- Fixed half of the brushless motor that pans a hanging camera gimbal. It holds the stator and both shaft bearings.
- Heights are from its mounting face, on the motor axis.
- Below: a 1.5 mm plate with a 10 mm bore and clearance holes for M3 × 6 screws at (±9.5, 0) and (0, ±8).
- Bearings 5 × 8 × 2.5 mm, with outer faces at heights 1.1 and 10.9. The hanging load pushes the lower one upwards.
- Stator: 10 mm bore with a flat 4.7 mm from the axis, from 7.3 to 11.5 high. Its coils reach down to 6.2.
- Above: a rotating steel ring, 34.5 mm outside, whose lower edge is at 7.3.
- A three-wire lead, 2.5 mm across in its sleeve, leaves at 45° between two screws and drops through the plate about 15.5 mm from the axis.
- Worst load: 3.2 N sideways, 57 mm above the face.
- 1,500 a year, used outdoors in dry weather.

The sideways load puts 24 N on the upper bearing, so what matters here is that both seats are true to each other. I turn the base from 6061 bar and mill the holes and the hollow.

The seats are 7.99 mm, a light press. A 7.2 mm shoulder between them takes the hanging load from the lower bearing. The tube outside is 9.92 mm, which leaves a glue line under the stator, and a flat on it sets the stator's angle.

The floor is 4.5 mm thick, exactly what an M3 × 6 screw has left after the plate, and clears the coils by 1.7 mm. The rim stops at 7 mm, 0.3 mm short of the turning ring. A 9.8 mm spigot centres the base in the plate.

The foot is 27 mm across and tapers out to 34.5 mm. The 3.8 mm lead hole therefore opens mostly on the slope, and the wires aren't trapped under the face. The base is anodised with its seats masked.

The model, in FreeCAD:

```python
"""Yaw motor base."""

import FreeCAD as App
import Part
from FreeCAD import Vector
import math

M3 = 3
LEAD_IN = 0.3
YAW_FOOT_HOLES = [(9.5, 0), (-9.5, 0), (0, 8), (0, -8)]  # M3, the 16 x 19 motor pattern


class Motor:
    """A 12-slot, 14-pole outrunner. Heights run from the mounting face of its base."""
    d = 34.5  # outside
    foot_d = 27  # mounting face
    taper_h = 3.8
    rim_z = 7  # top of the base's rim
    floor_z = 4.5  # floor of the base under the coils
    stator_z = 7.3
    lead_r = 14
    lead_hole = 3.8


LARGE = Motor()
MOTOR_WALL = 1
STATOR_BOND = 0.04
STATOR_BORE = 10
STATOR_FLAT = 4.7  # from the axis: it lines up the sheets on the stacking mandrel and clocks the stator on its tube
TUBE_TOP, TUBE_SHOULDER_D = 11.5, 11
YAW_PILOT_H = 1
YAW_FOOT_PILOT_D = 9.8
YAW_LEAD_ANGLE = -45
BEARING_D = 8
BEARING_W = 2.5
BEARING_PRESS = 0.01
BEARING_SHIELD_D = 7.2
BEARING_Z = (1.1, 8.4)


def half_section(corners):
    """The section of a round piece, from (radius, height) corners."""
    points = [Vector(r, 0, z) for r, z in corners]
    return Part.Face(Part.makePolygon(points + points[:1]))


def base_outline(m, pilot_h=0):
    """The turned outside of a motor base, from its bore's mouth to the bearing tube's end."""
    tube = STATOR_BORE / 2 - STATOR_BOND
    mouth = (BEARING_D - BEARING_PRESS) / 2 + LEAD_IN
    pilot = [(mouth, -pilot_h), (YAW_FOOT_PILOT_D / 2 - LEAD_IN, -pilot_h), (YAW_FOOT_PILOT_D / 2, LEAD_IN - pilot_h), (YAW_FOOT_PILOT_D / 2, 0)]
    return [*(pilot if pilot_h else [(mouth, 0)]), (m.foot_d / 2, 0), (m.d / 2, m.taper_h), (m.d / 2, m.rim_z),
            (TUBE_SHOULDER_D / 2, m.rim_z), (TUBE_SHOULDER_D / 2, m.stator_z), (tube, m.stator_z), (tube, TUBE_TOP - LEAD_IN), (tube - LEAD_IN, TUBE_TOP)]


def base_bore(pilot_h=0):
    """Two bearing seats with a shoulder between them, from the tube's end down."""
    seat, shoulder, low = (BEARING_D - BEARING_PRESS) / 2, BEARING_SHIELD_D / 2, BEARING_Z[0] + BEARING_W
    return [(seat + LEAD_IN, TUBE_TOP), (seat, TUBE_TOP - LEAD_IN), (seat, BEARING_Z[1]), (shoulder, BEARING_Z[1]), (shoulder, low), (seat, low), (seat, LEAD_IN - pilot_h)]


m = LARGE
pilot_h = YAW_PILOT_H
holes = YAW_FOOT_HOLES
thread = M3
lead_angle = math.radians(YAW_LEAD_ANGLE)

base = half_section([*base_outline(m, pilot_h), *base_bore(pilot_h)]).revolve(Vector(0, 0, 0), Vector(0, 0, 1), 360)

# room for the ends of the coils
floor = Vector(0, 0, m.floor_z)
coil_room = Part.makeCylinder(m.d / 2 - MOTOR_WALL, m.rim_z - m.floor_z, floor)
coil_room = coil_room.cut(Part.makeCylinder(TUBE_SHOULDER_D / 2, m.rim_z - m.floor_z, floor))

# the flat that clocks the stator
flat = Part.makeBox(STATOR_BORE, STATOR_BORE, TUBE_TOP - m.stator_z,
                    Vector(STATOR_FLAT - STATOR_BOND, -STATOR_BORE / 2, m.stator_z))

base = base.cut(flat).removeSplitter().cut(coil_room)

for x, y in holes:
    base = base.cut(Part.makeCylinder(thread / 2, TUBE_TOP + pilot_h, Vector(x, y, -pilot_h)))
lead = Vector(m.lead_r * math.cos(lead_angle), m.lead_r * math.sin(lead_angle), -pilot_h)
base = base.cut(Part.makeCylinder(m.lead_hole / 2, TUBE_TOP + pilot_h, lead))

result = base
Part.show(result)
```
